We need the bracket that carries the robot's forearm: one shape for both sides, two per robot, 100,000 a year.

Datum is the arm's pivot on the leg post's outer face; x outward, y forward, z up, in mm. At the pivot, a pin along x reaches 4.8 out from the post: a 7.9 peg that grips by ribs, with an 8.4 flange of which 0.45 goes into the bracket. It must hold the arm at any tilt the child sets. The forearm starts with a 20 mm cube centred at x = -5, y = 40, its underside at z = 5 and a 7.9 peg pointing down 4.8 from there. For the left arm that's above the bracket; on the right the bracket is used upside down. A second such cube is plugged into its back, from y = 10 to 30 at the same height. Below the pivot a flat rod, 10 wide and 5 thick, lies on the post's outer face. Its round top end is 5 below the pivot's axis on the left and 25 on the right.

Arm and toy weigh about 40 N·mm on the pivot. Other toy parts use 8.0 holes on a 10 mm grid.

One bracket for both arms means it must work either way up, so it is symmetrical about its middle plane, 10 thick. It is moulded in ABS, which bears the grip of pegs for good.

The long leg lies beside the post and runs 40 forward. A short leg then turns 10 inward, to put its hole under the cube. Three more holes and the corner's fill the long leg at 10 spacing, for other builds.

The pivot hole runs across, square to the others, and two side cores that meet in it form it. Its mouths are 8.6 across and 0.5 deep, for the pin's flange. The bracket's end is rounded at 5 mm radius about this hole, so it reaches no further when the arm is tilted. On the left it just touches the flat rod below. The long leg meets that rod if the arm is lowered, and the rear cube meets the post at 11° up, so the left arm can be set only between level and there. To hang lower it needs its pin 20 higher on the post, as on the right.

The tight pin holds the angle: about 40 N of grip at 4 mm radius gives 160 N·mm against 40. Three-cornered pockets between holes keep the walls near 1 mm. Between the pivot hole and the next there is no room for them, so four corners there stay nearly 4 mm thick and may show slight sink marks.

The part in CadQuery (millimetres):

```python
"""L rod. Its pivot hole lies along X at the origin; the long leg runs to -Y and the short one to -X.

The origin is the middle of that hole, 5 mm out from the datum on the post's face. X points outward and -Y forward.
"""

from math import radians, tan
import cadquery as cq

PITCH = 10
HALF = PITCH / 2
HOLE = 8
MOUTH, MOUTH_DEPTH = 8.7, 0.8  # counterbore of a rod's hole, for collars and lips
SOCKET_MOUTH, SOCKET_MOUTH_DEPTH = 8.6, 0.5
DRAFT = 0.5
FIT_SLOPE, MOUTH_SLOPE = tan(radians(0.75)), tan(radians(4))  # draft of holes and pegs, and of counterbores
ROD_WALL = 1
ROD_WEB = 1.2  # floor between the pockets of the two faces
ROD_POCKET_WIDTH, ROD_POCKET_APEX = 3.2, 1.4
ROD_BLEND = 0.2  # in the corners of the pockets
L_ROD_HOLES, L_ROD_CORNER = 4, 3


def turned(points):
    """A solid of revolution about Z from (radius, z) corners."""
    return cq.Workplane("XZ").polyline(points).close().revolve(360, (0, 0, 0), (0, 1, 0))


def tapered(diameter, depth):
    """Radius of a hole, or of the peg that fits it, at a depth from the face; both taper by the draft."""
    return diameter / 2 - FIT_SLOPE * (depth - MOUTH_DEPTH)


def socket_side(depth, mouth, mouth_depth):
    return [(0, 0), (mouth / 2, 0), (mouth / 2 - MOUTH_SLOPE * mouth_depth, -mouth_depth), (tapered(HOLE, mouth_depth), -mouth_depth),
            (tapered(HOLE, depth), -depth)]


def rod_hole(length=PITCH, mouth_depth=MOUTH_DEPTH, mouth=MOUTH):
    """The room of a through hole along Z, with a counterbore at each end."""
    upper = [(r, z + length / 2) for r, z in socket_side(length / 2, mouth, mouth_depth)]
    return turned(upper + [(r, -z) for r, z in reversed(upper[:-1])])


def bar(outline, thickness=PITCH):
    """An outline on XY made into a bar, drafted both ways from its middle plane."""
    return outline.extrude(thickness / 2, taper=DRAFT).mirror("XY", union=True)


def rod_pockets(thickness=PITCH):
    """The four three-cornered pockets between two holes that lie along X."""
    base = HALF - ROD_WALL
    corners = [(-ROD_POCKET_WIDTH / 2, base), (0, ROD_POCKET_APEX), (ROD_POCKET_WIDTH / 2, base)]
    plan = cq.Sketch().polygon(corners + corners[:1]).vertices().fillet(ROD_BLEND)
    return (
        cq.Workplane("XY", origin=(0, 0, -thickness / 2))
        .placeSketch(plan)
        .extrude((thickness - ROD_WEB) / 2, taper=DRAFT)
        .mirror("XZ", union=True)
        .mirror("XY", union=True)
    )


reach = L_ROD_HOLES * PITCH
outline = (
    cq.Workplane("XY")
    .moveTo(-PITCH, -HALF - reach)
    .lineTo(HALF - L_ROD_CORNER, -HALF - reach)
    .tangentArcPoint((HALF, -HALF - reach + L_ROD_CORNER), relative=False)
    .lineTo(HALF, HALF + 1)
    .lineTo(-HALF, HALF + 1)
    .lineTo(-HALF, HALF - reach)
    .lineTo(-PITCH, HALF - reach)
    .threePointArc((-PITCH - HALF, -reach), (-PITCH, -HALF - reach))
    .close()
)
round_end = (
    cq.Workplane("YZ")
    .moveTo(0, -PITCH)
    .lineTo(PITCH, -PITCH)
    .lineTo(PITCH, PITCH)
    .lineTo(0, PITCH)
    .lineTo(0, HALF)
    .threePointArc((HALF, 0), (0, -HALF))
    .close()
    .extrude(PITCH, both=True)
)
rod = bar(outline).cut(round_end)

hole = rod_hole()
for x, y in [(-PITCH, -reach)] + [(0, -k * PITCH) for k in range(1, L_ROD_HOLES + 1)]:
    rod = rod.cut(hole.translate((x, y, 0)))
rod = rod.cut(rod_hole(PITCH, SOCKET_MOUTH_DEPTH, SOCKET_MOUTH).rotate((0, 0, 0), (0, 1, 0), 90))

pockets = rod_pockets()
rod = rod.cut(pockets.translate((-HALF, -reach, 0)))
pockets = pockets.rotate((0, 0, 0), (0, 0, 1), 90)
for k in range(1, L_ROD_HOLES):
    rod = rod.cut(pockets.translate((0, -HALF - k * PITCH, 0)))

result = rod
```
